- Gives a small underwater vehicle its lift: about 7.5 kg net in fresh water, as high up as possible. 50 a year.
- Datum: top of the plastic deck, x forward from the frame's middle. The deck runs from x −262 to 286, between side plates 370 apart.
- Two propellers, 97 across, turn on vertical axes at x 119 and −186, 49.5 above the deck, over 100 mm openings. Their shafts end 72 above the deck. They need a close-fitting duct.
- A camera pod, 138 across, lies along x from 205 forward, its axis 9 below the deck's top.
- The deck has 8 mm screw holes at x −243 and 200, y ±100. It has slots 8.1 wide at (187, 0), along x, and at (−33.5, ±174), along y. It swells with heat.
- Room above the deck: 115 mm.
- Water at up to 15 bar reaches every side.

The shafts set the height and the lift sets the volume. The crown stands 78 mm high at the rear duct and about 80 at the front one, so both shaft ends stay covered.

A solid block of that outline would lift too much. A hollow 39 mm deep, routed from below, takes away about 3.8 litres and leaves 8.8. At 150 kg/m³ that lifts 8.8 × 0.85 = 7.5 kg. The hollow floods, and a 24 mm channel lets its air out into the ducts.

The material is rigid PVC foam that crushes at 30 bar, twice the load. It is routed, since 50 a year don't pay for a mould. The ducts are cut to 101 mm; 0.5 mm of glass skin and paint brings them to 100, which leaves 1.5 at the blade tips. Their upper mouths flare with a 12 mm radius.

Three dowel holes match the deck's slots, which keep the float centred on the ducts as the deck swells. Four 14 mm holes take bonded inserts for the screws.

The model, in CadQuery:

```python
"""Float. Rigid cross-linked PVC foam of 150 kg/m3, which crushes at 30 bar. Its 0.4 glass skin and the paint are not drawn, and bring the ducts to 100"""

import cadquery as cq


def flip_y(points):
    return [(x, -y, *r) for x, y, *r in points[::-1]]


WIDTH = 400
SIDE_T = 15
INNER = WIDTH / 2 - SIDE_T
NOSE_X, STERN_X = 286, -262
DUCTS_X, DUCT_D = (119, -186), 100
NOTCH_X, NOTCH_HALF = 204, 75
DECK_HALF = [(STERN_X, -INNER, 14), (NOSE_X, -INNER, 18), (NOSE_X, -NOTCH_HALF, 14), (NOTCH_X, -NOTCH_HALF, 11)]
FLOAT_CROWN = [(STERN_X - 4, 69), (-186, 78), (-60, 84), (50, 84), (140, 79), (204, 73), (250, 64), (NOSE_X + 4, 52)]  # heights on the centreline
FLOAT_H, FLOAT_CAMBER, FLOAT_EDGE, DUCT_FLARE = max(z for _, z in FLOAT_CROWN), 1200, 8, 12
FLOAT_SKIN, FLOAT_PLAY = 0.5, 1  # the foam is cut back by its glass skin and paint in the ducts and beside the side plates
FLOAT_BORE = DUCT_D + 2 * FLOAT_SKIN
FLOAT_HALF = [(x, max(y, FLOAT_SKIN + FLOAT_PLAY - INNER), r) for x, y, r in DECK_HALF]
FLOAT_OUTLINE = FLOAT_HALF + flip_y(FLOAT_HALF)
FLOAT_SCREWS = [(x, y) for x in (-243, 200) for y in (-100, 100)]
FLOAT_PIN_IN = 20
FLOAT_PIN_HOLE = 8.1
FLOAT_PINS = [(187, 0, 0), *((sum(DUCTS_X) / 2, j * 174, 90) for j in (-1, 1))]  # x, y, way of the slot
INSERT_D, INSERT_L = 14, 25
HOLLOW_HALF = [(-120, -72, 13), (-215, -72, 13), (-215, -165, 13), (170, -165, 13), (170, -72, 13), (53, -72, 13)]  # floods, and brings the float to 8.8 litres
HOLLOW_OUTLINE, HOLLOW_H, VENT_W = HOLLOW_HALF + flip_y(HOLLOW_HALF), 39, 24


def block(points, height):
    """A block on the outline through the points, with its corners rounded."""
    body = cq.Workplane("XY").polyline([p[:2] for p in points]).close().extrude(height)
    for x, y, radius in points:
        corner = cq.selectors.NearestToPointSelector((x, y, height / 2))
        body = body.edges("|Z").edges(corner).fillet(radius)
    return body


def pegs(points, d, height):
    return cq.Workplane("XY").pushPoints(points).circle(d / 2).extrude(height)


top, reach = FLOAT_H, 12
camber_z = top - FLOAT_CAMBER
x0, x1 = FLOAT_CROWN[0][0], FLOAT_CROWN[-1][0]

crown = (
    cq.Workplane("XZ")
    .spline(FLOAT_CROWN)
    .lineTo(x1, 2 * top)
    .lineTo(x0, 2 * top)
    .close()
    .revolve(2 * reach, (0, camber_z, 0), (1, camber_z, 0))
    .rotate((0, 0, camber_z), (1, 0, camber_z), -reach)
)
foam = block(FLOAT_OUTLINE, top + 5).cut(crown)
foam = foam.faces(">Z").edges().fillet(FLOAT_EDGE)

foam = foam.cut(pegs([(x, 0) for x in DUCTS_X], FLOAT_BORE, 2 * top))
deck = foam.faces("%REVOLUTION").val()
foam = foam.newObject([e for w in deck.innerWires() for e in w.Edges()]).fillet(DUCT_FLARE)

vent = (
    cq.Workplane("XY")
    .center(sum(DUCTS_X) / 2, 0)
    .slot2D(DUCTS_X[0] - DUCTS_X[1] + VENT_W, VENT_W)
    .extrude(HOLLOW_H)
)  # lets the air out into the ducts
foam = foam.cut(block(HOLLOW_OUTLINE, HOLLOW_H).union(vent))

foam = foam.cut(pegs(FLOAT_SCREWS, INSERT_D, INSERT_L))
foam = foam.cut(pegs([(x, y) for x, y, _ in FLOAT_PINS], FLOAT_PIN_HOLE, FLOAT_PIN_IN))

result = foam
```
